The right forearm of a robot is closed by two shells; this is the rear one. Datum: elbow axis, z up the arm, y backward, x towards the body, in mm.

- Outer skin given by the stylist: 64 wide near z = −46, 44 at the wrist (z = −145). It meets the front shell at y = 0.
- Inside lies the elbow servo with a plate on its back, whose rear face is at y = 17. Screws of 2.9 pass the plate at (7, −52) and (13, −92) into the front shell.
- The hand has a spigot, 20 across and 20 long, rising from (22, 0, −145), with a 2.9 screw from behind at z = −135.
- The upper arm's fork has 2.5 thick, 22 wide legs, 40 apart inside, centred on the elbow. The elbow bends forward by 90°. A thin lead passes beside the inner leg.
- Load: 15 N at the fingertip, 133 below the wrist.
- 150 a year.

Visitors grab arms, so I want a tough shell: sintered nylon with a 2 mm wall, sanded and painted.

Three bosses take the screws. The two at the plate stop at y = 17, so the screws clamp plate and both shells together. Each has a floor of about 3 mm and a 6.5 mm bore for the head, which sinks it below the skin.

At the wrist, this half forms the rear of a socket with a 20.3 mm bore and a wall of just over 2 mm. 15 N at the fingertip gives 2 N·m there. From the side, the spigot passes it to both shells. From front or back, the screw carries it, as it holds the spigot against this half and 0.3 mm clear of the front one. The worst is a push forward, which tilts the spigot about the socket's upper edge, 18 mm above the wrist and 8 mm above the screw: 15 × 151 / 8 = 283 N. Under the 5.5 mm head, round its 3.2 mm hole, that is 18 MPa, which nylon bears. The screw also keeps the hand from dropping out or turning.

The fork's legs run in slots 3.5 mm wide. As the elbow bends forward, the legs swing towards the front shell, so here the slots need to reach back only to y = 15. The inner slot is widened near the top for the lead.

The part in FreeCAD (millimetres):

```python
"""Right forearm back."""

import math
import FreeCAD as App
import Part
from FreeCAD import Vector

UP = Vector(0, 0, 1)
BACK = Vector(0, 1, 0)
FAR = 1000
FOREARM = ((-145, 22, -23, 23, 0, 2.2, 0, -22), (-126, 24, -25, 25, 0, 2.2, 0, -18), (-86, 29.5, -29, 29, 0, 2.2, 0, -12),
           (-46, 32, -31, 31, 0, 2.2, 0, -6), (-10, 30.5, -30, 30, 0, 2.2, 0, -1.5), (8, 29, -28, 28, 0, 2.2, 0, -0.5),
           (17, 25.5, -23.5, 23.5, 0, 2.2, 0, 0), (22, 19, -16, 16, 0, 2.2, 0, 0), (24.5, 10, -7, 7, 0, 2.1, 0, 0))  # from the elbow
TURNS, CREASE = (0, 10, 18, 27, 39, 55, 72, 90, 112, 135, 157, 180), 23  # degrees from the front: a section's points, the facet's edge
NYLON_WALL = 2
SEAM = 0.15
WRIST = (-22, 0, -145)
LINK_T = 3
FOREARM_SCREWS = ((-7, -52), (-13, -92))
SERVO_W = 28
SERVO_SPAN = 40
YOKE_T = 2.5
YOKE_W = 22
SPIGOT_D, SPIGOT_L = 20, 20


def ring(z, half, front, back, mid, n, facet, x):
    """The points of one section, from the middle of the back round by +x."""
    points = []
    for turn in (*TURNS[::-1], *(-t for t in TURNS[1:-1])):
        s, c = math.sin(math.radians(turn)), math.cos(math.radians(turn))
        r = (abs(s) ** n + abs(c) ** n) ** (-1 / n)
        y = mid - r * c * (mid - front + facet if c > 0 else back - mid) + facet * max(1 - (turn / CREASE) ** 2, 0)
        points.append(Vector(x + half * r * s, y, z))
    return points


def faired(rows, step):
    """Rows at even steps, on curves that pass through the given ones and never overshoot them."""
    runs = [math.hypot(b[0] - a[0], max(abs(v - u) for u, v in zip(a[1:4], b[1:4]))) for a, b in zip(rows, rows[1:])]
    rates = [[(v - u) / h for u, v in zip(a, b)] for a, b, h in zip(rows, rows[1:], runs)]
    slopes = [rates[0], *([2 * p * q / (p + q) if p * q > 0 else 0 for p, q in zip(a, b)] for a, b in zip(rates, rates[1:])), rates[-1]]
    count, out = round(sum(runs) / step), []
    for i in range(count + 1):
        s, k = i * sum(runs) / count, 0
        while k < len(runs) - 1 and s > runs[k]:
            s, k = s - runs[k], k + 1
        t, h = s / runs[k], runs[k]
        out.append([(1 + 2 * t) * (1 - t) ** 2 * a + t * (1 - t) ** 2 * h * p + t * t * (3 - 2 * t) * b + t * t * (t - 1) * h * q
                    for a, b, p, q in zip(rows[k], rows[k + 1], slopes[k], slopes[k + 1])])
    return out


STEP = 10


def closed_spline(points, knots):
    curve = Part.BSplineCurve()
    curve.interpolate(Points=points, PeriodicFlag=True, Parameters=knots)
    return curve


def skin(rows, inset=0.0):
    """The smooth solid through rows, or what lies inset inside it; an end stays at its height where the skin is steep, and moves in too where it is nearly flat."""
    grid = [ring(*row) for row in faired(rows, STEP)]
    knots = [180.0 - t for t in (*TURNS[::-1], *(-t for t in TURNS[1:]))]
    wires = []
    for i, row in enumerate(grid):
        below, above = grid[max(i - 1, 0)], grid[min(i + 1, len(grid) - 1)]
        line = closed_spline(row, knots)
        points = [p + line.getD1(u)[1].cross(b - a).normalize() * inset for p, u, a, b in zip(row, knots, below, above)]
        if i in (0, len(grid) - 1):
            level = sum(p.z for p in points) / len(points)
            points = [Vector(p.x, p.y, level) if abs(level - row[0].z) > 0.6 * abs(inset) else p + (b - a) * ((row[0].z - p.z) / (b.z - a.z))
                      for p, a, b in zip(points, below, above)]
        wires.append(Part.Wire([closed_spline(points, knots).toShape()]))
    return Part.makeLoft(wires, True, False, False, 8)


def slab(x=(-FAR, FAR), y=(-FAR, FAR), z=(-FAR, 2 * FAR)):
    (x0, x1), (y0, y1), (z0, z1) = x, y, z
    return Part.makeBox(x1 - x0, y1 - y0, z1 - z0, Vector(x0, y0, z0))


def rods(starts, way, d, length):
    """Round rods from each start along way."""
    return [Part.makeCylinder(d / 2, length, Vector(*start), way) for start in starts]


def yoke_slits(back):
    """Room for the yoke's legs as the elbow bends; the inner slit also takes the servo's lead."""
    inner, outer, low = SERVO_SPAN / 2 - 0.5, SERVO_SPAN / 2 + YOKE_T + 0.5, -YOKE_W / 2 - 0.7
    lead = slab((-outer, 3 - inner), (-50, back), (4, 50))
    return [slab((inner, outer), (-50, back), (low, 50)),
            slab((-outer, -inner), (-50, back), (low, 50)).fuse(lead).removeSplitter()]


def forearm_back():
    seat = SERVO_W / 2 + LINK_T
    bosses, (x, _, z) = [(a, seat, b) for a, b in FOREARM_SCREWS], WRIST

    room = skin(FOREARM, NYLON_WALL)
    room = room.cut(slab(z=(FOREARM[-1][0] - NYLON_WALL, 100)))
    room = room.cut(slab(z=(-FAR, z + NYLON_WALL)))
    room = room.cut(rods([WRIST], UP, SPIGOT_D + 5, SPIGOT_L - 2))  # the hand's socket
    room = room.cut(rods(bosses, BACK, 10.5, 60))
    room = room.cut(rods([(x, 0, z + SPIGOT_L / 2)], BACK, 10.5, 40))

    shell = skin(FOREARM).common(slab(y=(SEAM, FAR)))
    shell = shell.cut(room)
    shell = shell.cut(yoke_slits(YOKE_W / 2 + 4))
    shell = shell.cut(rods([(x, 0, z - 1)], UP, SPIGOT_D + 0.3, SPIGOT_L + 2))
    seats = [*bosses, (x, SPIGOT_D / 2, z + SPIGOT_L / 2)]
    shell = shell.cut(rods([(a, b - 1, c) for a, b, c in seats], BACK, 3.2, 5))
    shell = shell.cut(rods([(a, b + 3, c) for a, b, c in seats], BACK, 6.5, 40))
    return shell


part = forearm_back()

result = part.mirror(Vector(0, 0, 0), Vector(1, 0, 0))
Part.show(result)
```
